Design the dog that turns a dispensing auger and lets go of it when the auger's cartridge is changed.

- Datum: top of the auger, heights upwards.
- Auger: ends in a flat tongue 2 thick, 5 wide and 2.7 tall. It arrives sideways, at any angle, under a fixed roof at 0.3. It leaves the same way; for that the controller parks the dog at a set angle, and a jog key corrects it.
- Drive: a 5.9 mm stem comes down to 3.8, with a 2.5 mm cross pin, 8 long, at 8.6. Above the stem is a collar, its underside at 15.3.
- A spring, 4 outside, in the stem's end pushes down with 1.5 to 3 N.
- Room: a 12 mm bore from the roof's underside up to 7.8, then 10 mm. Below the roof, the cartridge's gland comes up to -2.2 round the tongue.
- The dog must engage by itself once the motor turns, and pass no axial load from auger to motor.
- Torque 0.18 N·m peak, both ways, at 414 rpm.
- 600 a year.

The dog must ride over the tongue and then drop on to it. So it is a sleeve that slides on the stem, with a coned nose and a slot across it. The cone widens from 4 to 9 mm over 2.2 mm, so a tongue arriving sideways lifts it. When the motor turns, the spring drops the slot over the tongue within half a turn. The cone doesn't help on the way out, since the slot's upright walls hold the tongue. But the slot is open at both ends, so the controller parks it along the cartridge's way out, and the tongue slides out through it.

The slot is 2.1 mm wide and 2.2 mm deep. At rest it covers 2 mm of the tongue, with 0.2 mm of air above it. The sleeve then hangs on the cross pin, so no thrust passes upwards.

Side slots for the pin allow 2.3 mm of lift, which raises the nose level with the roof. The sleeve's top stays 0.3 mm below the collar. At 0.18 N·m the pin presses on the 1.5 mm wall with about 26 N a side.

It is turned from 303 bar with a 6 mm bore, and both slots are milled. A 1 mm web carries the spring.

CAD program (CadQuery, mm):

```python
"""Drive head. Its origin is the tip of its nose, 2 mm below the auger's top; sizes ending in _Z are heights above the dispensing tip's end."""

import cadquery as cq

LEAD_IN = 0.3  # chamfer on pilots and seats
BODY_Z = 78.5
ROOF_H = 27
CART_Z = 68
COLLAR_H = BODY_Z - CART_Z
TONGUE_T = 2
TONGUE_PLAY = 0.1
ROOF_ROOM = 0.3
AUGER_TOP = COLLAR_H + ROOF_H - ROOF_ROOM
COUPLING_D = 9
STEM_D = 6
STEM_PLAY = 0.1
DRIVE_PIN_D = 2.5
DRIVE_PIN_Z = 113.8
HEAD_L, HEAD_NOSE_D, HEAD_SLOT, HEAD_WEB, HEAD_GRIP, HEAD_LIFT = 14.7, 4, 2.2, 1, 2, 2.3  # it rides up over the auger's tongue, and drops on as the motor turns
HEAD_Z = CART_Z + AUGER_TOP - HEAD_GRIP


def head_skin():
    return [
        (HEAD_NOSE_D / 2, 0),
        (COUPLING_D / 2, HEAD_SLOT),
        (COUPLING_D / 2, HEAD_L - LEAD_IN),
        (COUPLING_D / 2 - LEAD_IN, HEAD_L),
    ]


def head_bore():
    return [
        (0, 0),
        (0, HEAD_SLOT + HEAD_WEB),
        (STEM_D / 2, HEAD_SLOT + HEAD_WEB),
        (STEM_D / 2, HEAD_L - LEAD_IN),
        (STEM_D / 2 + LEAD_IN, HEAD_L),
    ]


def pin_slot_ends():
    """Heights of the slot's two centres; the head hangs on the pin by the upper one."""
    top = DRIVE_PIN_Z - HEAD_Z - STEM_PLAY / 2
    return top - HEAD_LIFT + STEM_PLAY, top


low, high = pin_slot_ends()
pin_slot_w = DRIVE_PIN_D + STEM_PLAY

head = (
    cq.Workplane("XZ")
    .polyline(head_skin() + head_bore()[::-1])
    .close()
    .revolve(360, (0, 0, 0), (0, 1, 0))
)
tongue_slot = cq.Workplane("XY").box(
    2 * COUPLING_D, TONGUE_T + TONGUE_PLAY, HEAD_SLOT, centered=(True, True, False)
)
pin_slot = (
    cq.Workplane("XZ")
    .center(0, (low + high) / 2)
    .slot2D(high - low + pin_slot_w, pin_slot_w, 90)
    .extrude(COUPLING_D, both=True)
)

result = head.cut(tongue_slot).cut(pin_slot)
```
